- This part carries a duplex fibre coupler in a keystone opening. Measure z rearward from its visible face, x from its centre.
- Opening: window 14.7 mm wide, 16.5 long; behind it a socket 14.9 wide, from x = −8.05 to 11.3. Catching ledges face forward at z = 8.2; the socket's rim is at z = 9.9. The holder enters from behind and may tilt.
- Coupler, pushed in from behind: body 13.1 × 9.5; collar 14.9 wide with its front face at z = 12; front end 12.5 × 9.3, passing through the face.
- Two steel tongues on the coupler, 3 wide, spread to 14.8 across. Their tips are at z = 10.1 and must catch, and fingers must reach them for release.
- Cords pull with 40 N either way, and sideways too.
- Released from the opening by hand.
- −20 to +60 °C indoors.
- Yearly need: 100,000.

Coupler and socket both need a snap here, so the material must flex: PC-ABS, injection moulded with side cores for the tongues' windows.

A fixed wedge hooks 1 mm behind one ledge, and a latch takes the other by 0.8 mm. The latch is about 1.07 mm thick and bends over about 8.6 mm, so passing strains it 1.5 × 1.07 × 0.8 / 8.6² = 1.7%. Its root is a round of about 1.1 mm radius, to spread that strain. The latch is flat and wants a fingernail.

Between each window and the collar's notch stays a bridge 1.6 mm long. The collar stops on its rear and the tongue on its front. At 20 N its bending stress is about 20 × 9.4 / 8 / 0.72 = 33 MPa, before the window's corner gussets help.

A closed bezel, 12.65 × 9.5 mm, leaves about 0.1 mm round the coupler. Together with the bridges it takes a sideways pull.

CAD program (CadQuery, mm):

```python
"""Keystone holder."""

import math

import cadquery as cq

DRAFT = 0.5
PLAY = 0.1
NOSE_L, NOSE_W, NOSE_D, HOLDER_R = 16.1, 14.7, 9.9, 0.4  # drafted to the keystone face of 14.5 x 16
HOLDER_W, HOLDER_D, TAIL_D, TAIL_BEVEL, NOTCH_D = 16.7, 15.1, 19, 1.8, 12
ROOM_L, ROOM_W, PASSAGE_L = 13.1, 13.45, 9.7
GUIDE_L, GUIDE_T, GUIDE_PITCH, GUIDE_BEVEL = 2, 1.4, 9.65, 1
MOUTH_L, MOUTH_W, LIP_T, MOUTH_BEVEL = 9.5, 12.65, 1.8, 0.2  # a closed bezel, sized at its face, about 0.1 clear of the coupler all round
SLOT_W, SLOT_END, GUSSET = 9.4, 10.4, 2.2  # side windows for the coupler's tongues, with about 0.3 to spare behind the tips so that they surely latch
HOOK_W, HOOK_D, HOOK_LAND = 12, 8.1, 0.4  # keystone catches, 8.1 behind the face
WEDGE_H, WEDGE_FOOT = 1, 5.6
LATCH_X = 11.3  # the latch lies against its ledge, so that the holder has no side play
LATCH_T, LATCH_TIP, LATCH_ROOT, HOOK_H = 1.15, 5.5, 17.8, 0.8
FRONT_W = 13.1


def level(z):
    return cq.Workplane("XY", origin=(0, 0, z))


def rounded(length, width):
    return cq.Sketch().rect(length, width).vertices().fillet(HOLDER_R)


def tongue_slots():
    """A window in each thin wall of the nose; the coupler's tongues bear on their gusseted rear ends."""
    slot = (
        cq.Sketch()
        .push([(0, (LIP_T + SLOT_END) / 2)])
        .rect(SLOT_W, SLOT_END - LIP_T)
        .reset()
        .vertices(">Y")
        .chamfer(GUSSET)
        .reset()
        .vertices()
        .fillet(HOLDER_R)
    )
    return (
        cq.Workplane("XZ")
        .workplane(offset=FRONT_W / 2 - PLAY)
        .placeSketch(slot)
        .extrude(HOLDER_W)
        .mirror("XZ", union=True)
    )


slots, side, passage, guides = tongue_slots(), NOSE_L / 2 - PLAY, PASSAGE_L / 2, PASSAGE_L + GUIDE_L - PLAY

# nose
holder = level(NOSE_D).placeSketch(rounded(NOSE_L, NOSE_W)).extrude(-NOSE_D, taper=DRAFT)

# body, whose shoulders bear on the socket
holder = holder.union(
    level(NOSE_D).placeSketch(rounded(NOSE_L, HOLDER_W)).extrude(TAIL_D - NOSE_D, taper=DRAFT)
)

# room for the coupler
holder = holder.cut(level(TAIL_D).rect(ROOM_L, ROOM_W).extrude(LIP_T - TAIL_D, taper=DRAFT))

# mouth, widening inwards from the face
spread = 2 * LIP_T * math.tan(math.radians(DRAFT))
holder = holder.cut(level(LIP_T).rect(MOUTH_L + spread, MOUTH_W + spread).extrude(-LIP_T, taper=DRAFT))
holder = (
    holder.edges("|X")
    .edges(
        cq.selectors.BoxSelector(
            (-PLAY, -MOUTH_W / 2 - PLAY, LIP_T - PLAY),
            (PLAY, MOUTH_W / 2 + PLAY, LIP_T + PLAY),
        )
    )
    .chamfer(MOUTH_BEVEL)
)

# guide ribs
holder = holder.union(
    level(LIP_T)
    .rarray(guides, GUIDE_PITCH, 2, 2)
    .rect(GUIDE_L, GUIDE_T)
    .extrude(HOLDER_D - LIP_T, taper=DRAFT)
)

# corner posts stiffen the nose
holder = holder.union(
    level(LIP_T)
    .rarray(guides, (ROOM_W + GUIDE_PITCH) / 2, 2, 2)
    .rect(GUIDE_L, (ROOM_W - GUIDE_PITCH) / 2 + 2 * PLAY)
    .extrude(NOSE_D - LIP_T, taper=DRAFT)
)

# lead-in on the ribs
x = passage + GUIDE_BEVEL
holder = holder.cut(
    cq.Workplane("XZ")
    .polyline([(0, HOLDER_D - x), (x, HOLDER_D), (-x, HOLDER_D)])
    .close()
    .extrude((GUIDE_PITCH + GUIDE_T) / 2, both=True)
)

# notch for the collar; only the latch's side runs on
holder = holder.cut(
    cq.Workplane("XZ")
    .polyline([
        (-NOSE_L, HOLDER_D),
        (-passage, HOLDER_D),
        (PLAY / 2 - passage, NOTCH_D),
        (passage - PLAY / 2, NOTCH_D),
        (passage, TAIL_D - TAIL_BEVEL),
        (passage + TAIL_BEVEL, TAIL_D),
        (-NOSE_L, TAIL_D),
    ])
    .close()
    .extrude(HOLDER_W, both=True)
)
holder = holder.cut(slots)

# fixed wedge, and hooked latch with a round root
crest, inner = -NOSE_L / 2 - WEDGE_H, LATCH_X - LATCH_T
wedge = (
    cq.Workplane("XZ")
    .polyline([(-side, WEDGE_FOOT), (-side, HOOK_D), (crest, HOOK_D), (crest, HOOK_D - HOOK_LAND)])
    .close()
    .extrude(HOOK_W / 2, both=True)
)
root = LATCH_ROOT - (inner - side) / 2
latch = (
    cq.Workplane("XZ")
    .moveTo(inner, root)
    .lineTo(inner + PLAY, LATCH_TIP)
    .lineTo(inner + PLAY + LATCH_T / 2, LATCH_TIP)
    .lineTo(LATCH_X + HOOK_H, HOOK_D - HOOK_LAND)
    .lineTo(LATCH_X + HOOK_H, HOOK_D)
    .lineTo(LATCH_X, HOOK_D)
    .lineTo(LATCH_X - PLAY, TAIL_D)
    .lineTo(side, TAIL_D)
    .lineTo(side, root)
    .threePointArc(((side + inner) / 2, LATCH_ROOT), (inner, root))
    .close()
    .extrude(HOOK_W / 2, both=True)
)
holder = holder.union(wedge).union(latch)

result = holder
```
